Base of a folding camera quadcopter, 50,000 a year. Millimetres from the floor amid the rotors, nose −y.

- Arms: axes (±23, ±39.5), undersides z 38.5 front, 11 rear; eyes bored 7.8, 10.2 wide, 8.75 high; they swing 112° inward from 30° off x.
- Detent under each eye: 4.5 spring, 15 N; cam keys 1.8 wide at 5.5°, 115.5° and 255.5° past the open arm.
- Hinge screws: up each arm's axis from below, heads 6.5 wide, seated at z 36.2 front, 8.7 rear; they tie the shells and carry the springs.
- Battery: 28.6 wide, underside z 8.8, front y −18.8, enters from the tail; latch 8 wide, front y 47.55, its barb catches at y 50.1.
- Deck: z 22.8, screws (±11, −24.3), pegs (±16.6, 31.2).
- Upper shell: seam z 47.5 front, 20 rear, sloping from y −4.5 to 20; screws (±18.6, −63.5), (±21.5, −49), (±17.5, 46).
- Video board: z 42.6, screws (±12, −53).
- Camera bracket: under z 37, screws (±15.4, −58.2).
- Flow camera: z 14, lens 6 wide at (0, −31), screws (±6.8, −31).
- Nose grille: above z 39.2, ahead of y −64.5.
- Contact block: 10 wide, z 13 to 19, slides down into a slot; flange 13 wide, y −21.85 to −20.35.
- Camera: tilts 90° about y −61.5, z 23; its back, 6.5 from the axis, meets a stop at both ends. Its lead, 12.5 wide, comes up at y −53.

Landings put 0.62 N·m on a hinge.

The arms sit at two levels, so the shell does too: a raised tray at the nose, its underside at z 37, and a deep tub behind it with its belly at z 7.5. An upright wall and a sloping chin join them behind the camera. At this volume it is one ABS moulding with 1.2 mm walls, parted along the stepped seam. A solid web behind each rear arm would miss that: beside the tail screw it would be 3.9 mm thick, over three times the wall, and would sink and cool slowly. So would the side wall between that arm and the battery, where web and a solid wire fence together would be 3 to 3.7 mm thick. So a 1.2 mm rear wall stands behind the arm, and between the screw's boss and the arm's stop the room before it is open toward the arm, from the seam down to z 8.7; a closed core would be only 1.5 mm wide and 11.3 mm deep, and would bend. At the stop the wall stays solid, about 2 mm thick: 0.62 N·m, 6 mm from the axis, would press on it with about 100 N. Beside the battery the hull's wall stands bare at x ±17 above z 10.7, and the fence is a row of 1 mm ribs. The deck's four pillars, up to 4.1 mm thick, are cored from below. The shelf under each rear arm still misses the wall: round the hinge post and the stops, where landings press, it stays solid and 3.2 mm deep, and its underside will sink a little.

Each hinge post is 7.6 mm in the 7.8 mm eye, on a 10 mm thrust collar. It is bored 4.8 mm, so the spring can go in from below. The three keyways leave the post whole on its inboard side, where landings press. Ribs 7 mm high stop each arm open and folded.

Ribs guide the battery with 0.3 mm on each side. Behind the latch's window a 1.9 mm bar in the belly holds the barb. A ramped fence beside the bay keeps the rear arms' wires off the pack: a wire that slips between its ribs is at most 0.85 mm thick, and lies in a groove 1.1 mm deep. Screw bosses rise to the deck, the video board and the flow camera, with pilots for 1.7 mm screws.

CAD program (CadQuery, mm):

```python
"""Lower shell."""

import math
import cadquery as cq

WALL, DRAFT, PIN_DRAFT, SHUT_OFF = 1.2, 1.0, 0.6, 3
PILOT_D, CLEAR_D, BOSS_D = 1.35, 1.9, 3.8        # for 1.7 mm thread-forming screws
RECESS_D, CUP_D, PILOT_DEPTH = 3.6, 5.7, 4.6     # the head's recess and the cup round it
SIDES = (1, -1)
HINGE_X, HINGE_Y = 23, 39.5
ARM_ANGLE = 30
FOLD = 112
FRONT_Z, REAR_Z = 38.5, 11                       # undersides of the arms
ARM_W = 10.2
ROOT_H = 8.75
JOURNAL_D = 7.6
THRUST_D = 10.0
SEAM_GAP = 0.25
PRELOAD = 5.5                                    # degrees up the cam's ramp at the open stop; 2.5 are left for the folded one
CAM_Z = 2.8
CAM_LIFT = 0.75
KEY_W = 1.8
KEY_L = 2.3
KEY_ANGLES = (0, 110, -110)                      # three share the detent's torque; the post is whole inboard, where lift and landings press
POST_TOP, THRUST_Z, SHELF_Z, SPRING_SEAT, SPRING_BORE = CAM_Z - CAM_LIFT, -0.2, -0.3, -2.3, 4.8
PIN_HEAD = 6.5
SWING_PLAY, STOP_OPEN, STOP_FOLDED, STOP_H = 0.3, 6.8, 8.5, 7
BELLY_Z, TRAY_Z = REAR_Z + SPRING_SEAT - WALL, FRONT_Z + SHELF_Z - WALL
SEAM_FRONT, SEAM_REAR = FRONT_Z + ROOT_H + SEAM_GAP, REAR_Z + ROOT_H + SEAM_GAP
WAIST_X = 17
WAIST_Y = -4.5
SEAM_FOOT_Y = 20
LUG_Y = 48.8
CHEST_Y = -49.5
NOSE = [(0, -73.5, 120), (24.8, -71.3, 10), (29.4, -34.5, 8.5), (16.6, WAIST_Y)]
NOSE_DRAFT = 2
LUG = [(14.8, 26), (30, 32.7, 3), (30, LUG_Y, 4.5), (14.8, LUG_Y)]
LUG_GAP = (20, 23.4)                             # opened toward the rear arm, between the tail screw and the arm's stop
LUG_WEB = [(14.8, LUG_Y - WALL), (LUG_GAP[1], LUG_Y - WALL), (LUG_GAP[1], 45.5), (25.6, 45.5), (27, LUG_Y), (14.8, LUG_Y)]                             # behind the rear arm
LUG_HOLLOW = [(18.4, 27.6), (30, 32.7, 3), (30, 47.5, 3), (18.4, 41.5)]
LOWER_HULL = [(16.3, CHEST_Y, 3), (16.3, WAIST_Y), (WAIST_X, SEAM_FOOT_Y), (WAIST_X, LUG_Y)]
CHIN = [(CHEST_Y, 19), (-37, BELLY_Z)]           # the belly's slope behind the camera
SHELF = [(28.9, -37.5, 3), (25.5, -32.5, 3), (15, -29.5)]
NOSE_SCREWS, TAIL_SCREW = [(18.6, -63.5), (21.5, -49)], (17.5, 46)
NOSE_JOINT, SCREW_FLOOR, SPIGOT = 46, 1.5, 0.8   # the bosses beside the hinges enter the lower shell's cups
TAIL_JOINT = SEAM_REAR - SPIGOT
BAND_Y = -64.5
BAND_Z = 39.2
VENT_PITCH, VENT_Y, VENT_L, VENT_W = 4, -43.5, 6, 1.5
PACK_X = 14.3
PACK_FRONT = -18.8
PACK_PLAY = 0.3
PACK_TOP = 22.5
LATCH_X = 4
LATCH_FRONT = 47.55
BARB_Y = 50.1
BARB_PLAY = 0.25
BAR_W = 1.9
BELLY_END = BARB_Y + BARB_PLAY + BAR_W
TONGUE = [(14.8, LUG_Y - 2), (14.8, LUG_Y), (13, BELLY_END, 1.5)]   # the belly under the pack's tail
CONTACT_Z = 16
CONTACT_FLANGE = 1.5
BUTTRESS = (4.5, 6.0, 4)                         # behind the contact block: inner face, outer face, length
DECK_Z = PACK_TOP + PACK_PLAY
DECK_SCREW = (11, -24.3)
DECK_RIBS = [(-10, 15.6), (8, 16.1), (16.5, 16.4), (43, 16.9)]
DECK_PEG = (16.6, 31.2)
DECK_WAIST = (11.5, 34, 42)
FENCE_RIBS = [DECK_WAIST[1] + 0.5 + k * 2.7 for k in range(3)]   # the deck's last rib ends the row
FENCE_CREST_X, FENCE_FOOT_X = 15.3, 16.6         # the ramp between the battery bay and the rear arms' wires
PEG_D = 1.8
VIDEO_Y, VIDEO_Z, VIDEO_SCREW = -58.5, 42.6, (12, -53)
FLEX_TAIL = 12.5
FLOW_Y, FLOW_Z, FLOW_SCREW_X, FLOW_LENS = -31, 14, 6.8, 6
TILT_Y = -61.5
TILT_Z = 23
CAM_HALF = 6.5
BRACKET_SCREW = (15.4, -58.2)
CAMERA_LEAD_Y = -53
TILT_STOP_X = 9


def tan(angle):
    return math.tan(math.radians(angle))


def polar(r, angle, x=0.0, y=0.0):
    return x + r * math.cos(math.radians(angle)), y + r * math.sin(math.radians(angle))


def flip(corners, sx=1, sy=1):
    return [(sx * x, sy * y, *r) for x, y, *r in corners]


def whole(half):
    """A plan from its +x half."""
    return half + [c for c in flip(half, -1)[::-1] if c[0]]


def rect(x0, x1, y0, y1, r=0):
    return [(x0, y0, r), (x1, y0, r), (x1, y1, r), (x0, y1, r)]


def strip(x0, x1, width, r=0):
    """A rectangle centred on the x axis."""
    return rect(x0, x1, -width / 2, width / 2, r)


def turned(corners, angle, x=0.0, y=0.0):
    """A plan turned about the origin and moved to x, y."""
    return [(*polar(v, angle + 90, *polar(u, angle, x, y)), *r) for u, v, *r in corners]


def outline(corners, z=0.0, grow=0.0):
    """A wire at height z through corners (x, y) or (x, y, radius), offset outward by grow."""
    ring = [cq.Vector(c[0], c[1], z) for c in corners]
    hand = math.copysign(1, sum(a.x * b.y - a.y * b.x for a, b in zip(ring, ring[1:] + ring[:1])))
    bends = []
    for k, corner in enumerate(corners):
        come, go = (ring[k] - ring[k - 1]).normalized(), (ring[(k + 1) % len(ring)] - ring[k]).normalized()
        turn = math.atan2(come.cross(go).z, come.dot(go))
        out = cq.Vector((come + go).y, -(come + go).x, 0).normalized() * hand
        tip, convex = ring[k] + out * (grow / math.cos(turn / 2)), math.copysign(1, turn * hand)
        r = max(corner[2] + convex * grow, 0.2) if len(corner) > 2 and corner[2] else 0
        back = r * abs(math.tan(turn / 2))
        bends.append((tip - come * back, tip - out * (convex * r * (1 / math.cos(turn / 2) - 1)), tip + go * back, r))
    edges = []
    for (start, middle, end, r), following in zip(bends, bends[1:] + bends[:1]):
        if r:
            edges.append(cq.Edge.makeThreePointArc(start, middle, end))
        if (following[0] - end).Length > 1e-5:
            edges.append(cq.Edge.makeLine(end, following[0]))
    return cq.Wire.assembleEdges(edges)


def pad(corners, z0, z1, taper=DRAFT, grow=0.0):
    """A drafted extrusion: the plan holds at z0 and narrows toward z1."""
    if taper:
        ends = [outline(corners, z0, grow), outline(corners, z1, grow - abs(z1 - z0) * tan(taper))]
        return cq.Workplane(obj=cq.Solid.makeLoft(ends, True))
    base = outline(corners, min(z0, z1), grow)
    return cq.Workplane(obj=cq.Solid.extrudeLinear(base, [], cq.Vector(0, 0, abs(z1 - z0))))


def boss(places, d, z0, z1, taper=PIN_DRAFT):
    """Round drafted bosses: d holds at z0 and narrows toward z1."""
    h, tip = abs(z1 - z0), d / 2 - abs(z1 - z0) * tan(taper)
    foot = min(z0, z1)
    if not taper:
        return cq.Workplane("XY", origin=(0, 0, foot)).pushPoints(places).circle(d / 2).extrude(h)
    low, high = (d / 2, tip) if z1 > z0 else (tip, d / 2)
    cones = [cq.Solid.makeCone(low, high, h, cq.Vector(x, y, foot)) for x, y in places]
    return cq.Workplane(obj=cq.Compound.makeCompound(cones))


def across(profile, half=60, plane="YZ"):
    """A side profile (y, z) extruded to both sides."""
    return cq.Workplane(plane).polyline(profile).close().extrude(half, both=True)


FRONTAL = "XZ"       # sketches of x and z
CORNERS = [(-1, -1), (1, -1), (1, 1), (-1, 1)]   # front right, front left, rear left, rear right, facing the way it flies


def arm_height(sy):
    return FRONT_Z if sy < 0 else REAR_Z


def arm_heading(sx, sy):
    return sy * ARM_ANGLE if sx > 0 else 180 - sy * ARM_ANGLE


def cam_heading(sx, sy):
    return arm_heading(sx, sy) + sx * sy * PRELOAD


def at_hinge(corners, angle, sx, sy):
    """A plan given along the rear left arm, swung to that angle and taken to the hinge at sx, sy."""
    return flip(turned(corners, angle, HINGE_X, HINGE_Y), sx, sy)


def swing_edge(reach, open_side, more=0.0):
    """A point on the edge of the room that the rear left arm sweeps, or so much more beyond it."""
    gap = ARM_W / 2 + SWING_PLAY + more
    return turned([(reach, gap if open_side else -gap)], ARM_ANGLE if open_side else ARM_ANGLE - FOLD, HINGE_X, HINGE_Y)[0]


def swing_apex(more=0.0):
    gap = ARM_W / 2 + SWING_PLAY + more
    return (*swing_edge(-gap * tan(90 - FOLD / 2), True, more), gap)


SWING = [swing_apex(), swing_edge(16, False), (HINGE_X + 16, HINGE_Y - 12), swing_edge(16, True)]


def hinge_post(sx, sy):
    """The lower journal: a thrust collar, and a post with keyways for the cam; the spring goes up through it."""
    z, at = arm_height(sy), [(sx * HINGE_X, sy * HINGE_Y)]
    post = (
        boss(at, THRUST_D, z + THRUST_Z, z + (SHELF_Z - WALL / 2 if sy < 0 else SPRING_SEAT), -PIN_DRAFT)
        .union(boss(at, JOURNAL_D, z + THRUST_Z, z + POST_TOP - 0.3))
        .union(boss(at, JOURNAL_D - 0.04, z + POST_TOP - 0.3, z + POST_TOP, 30))
    )
    for angle in KEY_ANGLES:
        keyway = turned(strip(1.5, JOURNAL_D / 2 + 0.05, KEY_W + 0.2), cam_heading(sx, sy) + angle, *at[0])
        post = post.cut(pad(keyway, z + POST_TOP - KEY_L - 0.05, z + POST_TOP - 0.3, -PIN_DRAFT))
        post = post.cut(pad(keyway, z + POST_TOP - 0.3, z + POST_TOP, -40, 0.02))
    return post


def hinge_stops(sx, sy):
    """A rib for the open arm and one for the folded arm."""
    z, side = arm_height(sy) + SHELF_Z, ARM_W / 2 - 0.01
    open_stop = at_hinge(rect(STOP_OPEN - 1.5, STOP_OPEN, side, side + 1.3), ARM_ANGLE, sx, sy)
    folded_stop = at_hinge(rect(STOP_FOLDED - 1.5, STOP_FOLDED, -side - 2.3, -side), ARM_ANGLE - FOLD, sx, sy)
    return pad(open_stop, z, z + STOP_H, PIN_DRAFT).union(pad(folded_stop, z, z + STOP_H, PIN_DRAFT))


def seam_line(lift=0.0):
    """The parting of the two shells, seen from the side."""
    return [(-100, SEAM_FRONT + lift), (WAIST_Y, SEAM_FRONT + lift), (SEAM_FOOT_Y, SEAM_REAR + lift), (100, SEAM_REAR + lift)]


def above(line):
    return across(line + [(line[-1][0], 120), (line[0][0], 120)])


def under_chin(lift=0.0):
    (y0, z0), (y1, z1) = CHIN
    fall = (z0 - z1) / (y1 - y0)
    return across([(y0 - 2, z0 + 2 * fall + lift), (y1 + 4, z1 - 4 * fall + lift), (y0 - 2, z1 - 4 * fall + lift)])


TRAY = whole(NOSE[:2] + SHELF)
SWING_LEAN = 0.35   # the walls round the front arms lean back by the shut-off angle
TRAY_ROOM = whole(NOSE[:2] + flip([(27.7, swing_edge(8.5, True, SWING_LEAN)[1] + 0.1), swing_apex(SWING_LEAN), swing_edge(4, False, SWING_LEAN), (14, HINGE_Y - 4.7)], 1, -1))
BAY_X = PACK_X + PACK_PLAY
BULKHEAD_Y = PACK_FRONT - 0.1
CONTACT_FRONT = BULKHEAD_Y - WALL - 0.25 - CONTACT_FLANGE


def lower_hull(grow=0.0):
    """The narrow tub under the battery and boards; with grow, its inside."""
    plan = whole(LOWER_HULL[:-1] + [(WAIST_X, LUG_Y - 3 * grow)])
    floor = BELLY_Z - grow
    return pad(plan, floor, SEAM_FRONT + 1, -PIN_DRAFT, grow - (SEAM_REAR - floor) * tan(PIN_DRAFT))


def wire_fence():
    """Ribs that keep the rear arm's wires off the battery, and turn them up past the pack's corner."""
    fence = cq.Workplane("XY")
    for y in FENCE_RIBS:
        fence = fence.union(pad(rect(BAY_X, FENCE_FOOT_X, y - 0.5, y + 0.5), BELLY_Z + WALL, PACK_TOP, 0.5))
    ramp = [(FENCE_CREST_X, PACK_TOP), (FENCE_FOOT_X, SEAM_REAR), (WAIST_X, SEAM_REAR), (WAIST_X, PACK_TOP)]
    return fence.cut(across(ramp, plane=FRONTAL))


BAND_NOTCH = rect(-40, 40, -90, BAND_Y)


def make_lower_shell():
    tray_floor, floor, lug_top = TRAY_Z + WALL, BELLY_Z + WALL, REAR_Z + SHELF_Z

    room = (
        lower_hull(-WALL)
        .cut(under_chin(1.4 * WALL))
        .union(pad(TRAY_ROOM, SEAM_FRONT, tray_floor, NOSE_DRAFT, -WALL))
    )

    lug = (
        pad(LUG, lug_top, BELLY_Z, 3)
        .union(pad(LUG_WEB, lug_top, SEAM_REAR, PIN_DRAFT))
        .cut(pad(SWING, lug_top, SEAM_REAR, -PIN_DRAFT))
        .cut(pad(LUG_HOLLOW, lug_top, floor, 3, -WALL))
        .cut(pad(rect(LUG_GAP[0], LUG_GAP[1] - 0.1, HINGE_Y, LUG_Y - WALL - 0.1), lug_top, floor, 3))
        .mirror("YZ", union=True)
    )

    # battery bay: guide ribs and two pillars that carry the deck, the wires' fence, and the bulkhead with the contact block's slot
    fittings = cq.Workplane("XY")
    for y, outer in DECK_RIBS:
        fittings = fittings.union(pad(rect(BAY_X, outer, y - 0.8, y + 0.8), floor, DECK_Z, 0.5))
    fittings = (
        fittings
        .union(boss([DECK_PEG], BOSS_D - 0.1, DECK_Z, floor, -0.5))
        .union(wire_fence())
        .union(pad(rect(5.1, 15.6, BULKHEAD_Y - WALL - 0.2, BULKHEAD_Y), floor, DECK_Z, 0.5))
        .union(pad(rect(*BUTTRESS[:2], CONTACT_FRONT - 0.1 - BUTTRESS[2], CONTACT_FRONT - 0.1), floor, CONTACT_Z + 3, 0.5))
        # bosses for the deck, the flow camera, the camera's bracket, the video board and the shell's screws; the camera's stop
        .union(boss([DECK_SCREW], BOSS_D, DECK_Z, floor, -PIN_DRAFT))
        .union(boss([(FLOW_SCREW_X, FLOW_Y)], BOSS_D, FLOW_Z, floor, -PIN_DRAFT))
        .union(boss([BRACKET_SCREW], BOSS_D, VIDEO_Z - 0.4, tray_floor, -PIN_DRAFT))
        .union(boss([VIDEO_SCREW], BOSS_D, VIDEO_Z, tray_floor, -PIN_DRAFT))
        .union(boss([(VIDEO_SCREW[0], VIDEO_Y - 8)], 1.8, VIDEO_Z, tray_floor, -DRAFT))
        .union(boss(NOSE_SCREWS[:1], CUP_D - 0.1, NOSE_JOINT, tray_floor, -PIN_DRAFT))
        .union(boss(NOSE_SCREWS[1:], CUP_D + 0.1, NOSE_JOINT + SPIGOT, tray_floor, -PIN_DRAFT))
        .union(boss([TAIL_SCREW], CUP_D - 0.2, floor, SEAM_REAR))
        .union(boss([(HINGE_X, -HINGE_Y)], SPRING_BORE + 3 * WALL, TRAY_Z, FRONT_Z + SPRING_SEAT, 3))
        .union(pad(rect(TILT_STOP_X - 0.55, TILT_STOP_X + 0.55, TILT_Y + CAM_HALF + 0.01, CHEST_Y + 0.5), TILT_Z + CAM_HALF + 0.01, TRAY_Z, -PIN_DRAFT))
    )
    for sy in SIDES:
        fittings = fittings.union(hinge_stops(1, sy))
    fittings = fittings.mirror("YZ", union=True)

    holes = cq.Workplane("XY")
    for sy in SIDES:
        holes = holes.union(boss([(HINGE_X, sy * HINGE_Y)], SPRING_BORE, arm_height(sy) + SPRING_SEAT, arm_height(sy) + POST_TOP, -PIN_DRAFT))
    holes = (
        holes
        .union(boss([(HINGE_X, HINGE_Y)], PIN_HEAD + 0.4, REAR_Z + SPRING_SEAT, BELLY_Z, -DRAFT))
        .union(boss([DECK_SCREW], PILOT_D, DECK_Z, DECK_Z - 6))
        .union(boss([DECK_PEG], PEG_D + 0.15, DECK_Z, DECK_Z - 5))
        .union(boss([DECK_SCREW, DECK_PEG], 2.0, DECK_Z - 7.2, BELLY_Z, -PIN_DRAFT))   # cores the deck's pillars from below
        .union(boss(NOSE_SCREWS[1:], BOSS_D + 0.2, NOSE_JOINT, NOSE_JOINT + SPIGOT, -5))
        .union(boss([TAIL_SCREW], BOSS_D + 0.2, TAIL_JOINT, SEAM_REAR, -5))
        .union(boss([(FLOW_SCREW_X, FLOW_Y)], PILOT_D, FLOW_Z, FLOW_Z - PILOT_DEPTH - 0.2, 0))
        .union(boss([VIDEO_SCREW], PILOT_D, VIDEO_Z, VIDEO_Z - PILOT_DEPTH, 0))
        .union(boss([BRACKET_SCREW], PILOT_D, TRAY_Z, TRAY_Z + PILOT_DEPTH - 0.5, 0))
        .union(boss(NOSE_SCREWS, RECESS_D - 0.1, NOSE_JOINT - SCREW_FLOOR, TRAY_Z, -PIN_DRAFT))
        .union(boss(NOSE_SCREWS, CLEAR_D, TRAY_Z, NOSE_JOINT, 0))
        .union(boss([TAIL_SCREW], RECESS_D - 0.2, TAIL_JOINT - SCREW_FLOOR, BELLY_Z, -0.5))
        .union(boss([TAIL_SCREW], CLEAR_D, BELLY_Z, SEAM_REAR, 0))
        .mirror("YZ", union=True)
        # the latch's window, the flow camera's, the camera lead's, and the vents
        .union(pad(rect(-LATCH_X, LATCH_X, LATCH_FRONT, BARB_Y), BELLY_Z, floor, 0, BARB_PLAY))
        .union(boss([(0, FLOW_Y)], FLOW_LENS + 0.4, BELLY_Z, floor, 0))
        .union(pad(rect(-FLEX_TAIL / 2 - 1, FLEX_TAIL / 2 + 1, CAMERA_LEAD_Y - 1.2, CAMERA_LEAD_Y + 1.2, 1), TRAY_Z, tray_floor, 0))
    )
    for x in range(-2 * VENT_PITCH, 3 * VENT_PITCH, VENT_PITCH):
        holes = holes.union(pad(rect(x - VENT_W / 2, x + VENT_W / 2, VENT_Y - VENT_L / 2, VENT_Y + VENT_L / 2, 0.5), BELLY_Z, 20, 0))

    shell = (
        lower_hull()
        .cut(under_chin())
        .cut(above(seam_line()))
        .union(pad(TRAY, SEAM_FRONT, TRAY_Z, NOSE_DRAFT))
    )
    for s in SIDES:
        shell = shell.cut(pad(flip(SWING, s, -1), tray_floor, SEAM_FRONT, -SHUT_OFF))
    shell = (
        shell
        .cut(pad(BAND_NOTCH, BAND_Z, SEAM_FRONT, -SHUT_OFF))
        .union(lug)
        .union(pad(whole(TONGUE), floor, BELLY_Z, 0))
        .cut(room)
        .union(pad(rect(-6, 6, BULKHEAD_Y - WALL - 0.15, BULKHEAD_Y - 0.05), floor, CONTACT_Z - 3, 0.5))
    )
    for corner in CORNERS:
        shell = shell.union(hinge_post(*corner))
    return shell.union(fittings).cut(holes)


result = make_lower_shell()
```
